- This block carries the left end of a motor-driven lid's hinge, on the deck of a laboratory instrument. 300 a year.
- Datum: the hinge axis at the lid's left side; distances left, forward or back, and up or down from there; mm.
- Deck surface: 17 down. It has clearance holes for M4 screws from below, 29 left, at 25 forward and 22 back.
- Hinge shaft: Ø24 as far as 21.5 left, then a Ø6 journal to 30 left. It runs in a bought bush of 6 × 8 × 8.
- A switch vane turns with the shaft: 3 to 21 left, 42 long. With the lid shut it hangs through the deck; with the lid open it points forward, 8 to 11 down.
- The lid's side must stay clear.
- Loads: about 30 N in any direction from lid and stalled motor.
- Users wipe round it and knock cups against it.

The forces are small, so shape and cleaning decide. I mill the block from 6061 and paint it. It is 33.5 mm wide, 82 mm long and 34 mm high, with a front that slopes down to an upright edge 6 mm high, so that cups glance off and powder wipes away.

From the lid's side a round-topped cavity, 13 mm in radius, gives the 24 mm shaft 1 mm all round. It is 21.5 mm deep and leaves a 12 mm outer wall. The bush sits in that wall in an 8 mm hole 9 mm deep. The hole is blind, so nothing shows or collects dirt outside.

A second pocket, 20 mm wide, opens downward and reaches 44 mm ahead of the axis. The open lid's vane rests in it. Its roof is thinnest at the front end, about 2.4 mm, where only a knocking cup loads it. Even 200 N in the middle of the 20 mm span, on a strip 20 mm wide, make only 52 MPa, and 6061-T6 yields at about 240 MPa. Two M4 threads, 13 mm deep, rise from the base on both sides of the axis, so no screw head is seen.

CAD program (OpenSCAD, mm):

```openscad
// Left hinge block. The brief's datum lies at x = -54, y = 71, z = 20, and the deck's surface at z = 3.04; left is -x, forward -y, up +z.

$fn = 180;
eps = 0.01;

HEAVY = 3.04;
LID_Y = 71;
LID_Z = 20;
LID_HALF = 54;
BLOCK_IN = LID_HALF + 0.5;
BLOCK_OUT = 88;
BLOCK_FRONT = 18;
BLOCK_BACK = 100;
BLOCK_TOP = 37;
BUSH_X = 76;
BLOCK_SCREW_X = 83;
BLOCK_SCREW_YS = [46, 93];
VANE_FLAT = 8;
VANE_X = -66;
VANE_HALF = 9;
VANE_LENGTH = 42;
VANE_POCKET_TOP = LID_Z - VANE_FLAT + 1;

function unit(v) = v / norm(v);

// The points of one convex corner, rounded with radius r; the outline runs counterclockwise.
function corner(before, here, after, r) =
    r == 0 ? [here] :
    let (
        a = unit(before - here),
        b = unit(after - here),
        half = acos(a * b) / 2,
        centre = here + unit(a + b) * r / sin(half),
        start = here + a * r / tan(half) - centre,
        from = atan2(start[1], start[0]),
        sweep = 180 - 2 * half,
        steps = ceil($fn * sweep / 360)
    )
    [for (i = [0 : steps])
        let (t = from + sweep * i / steps)
        centre + r * [cos(t), sin(t)]];

// A face from its corners; the third number rounds that corner.
module outline(points) {
    n = len(points);
    xy = [for (p = points) [p[0], p[1]]];
    polygon([
        for (k = [0 : n - 1])
            each corner(xy[(k + n - 1) % n], xy[k], xy[(k + 1) % n], points[k][2])
    ]);
}

// Extrudes a y, z profile along x.
module prism_x(start, end) {
    translate([start, 0, 0])
        rotate([90, 0, 90])
            linear_extrude(end - start)
                children();
}

module oblong(x0, x1, y0, y1, radius) {
    hull()
        for (x = [x0 + radius, x1 - radius], y = [y0 + radius, y1 - radius])
            translate([x, y])
                circle(radius);
}

module hinge_block() {
    difference() {
        prism_x(-BLOCK_OUT, -BLOCK_IN)
            outline([
                [BLOCK_FRONT, HEAVY, 0],
                [BLOCK_BACK, HEAVY, 0],
                [BLOCK_BACK, BLOCK_TOP, 10],
                [54, BLOCK_TOP, 36],
                [BLOCK_FRONT, HEAVY + 6, 3]
            ]);

        // room for the 24 mm shaft and the root of its vane
        prism_x(-BUSH_X, -BLOCK_IN + eps)
            hull() {
                translate([LID_Y, LID_Z])
                    circle(13);
                translate([LID_Y - 13, 0])
                    square([26, LID_Z]);
            }

        // bush
        translate([-BUSH_X - 9, LID_Y, LID_Z])
            rotate([0, 90, 0])
                cylinder(d = 8, h = 9 + eps);

        // screws from below
        for (y = BLOCK_SCREW_YS)
            translate([-BLOCK_SCREW_X, y, HEAVY - eps])
                cylinder(d = 4, h = 13 + eps);
    }
}

difference() {
    hinge_block();

    // vane pocket
    translate([0, 0, HEAVY - eps])
        linear_extrude(VANE_POCKET_TOP - HEAVY + eps)
            oblong(VANE_X - VANE_HALF - 1, VANE_X + VANE_HALF + 1,
                   LID_Y - VANE_LENGTH - 2, LID_Y, 3.5);
}
```
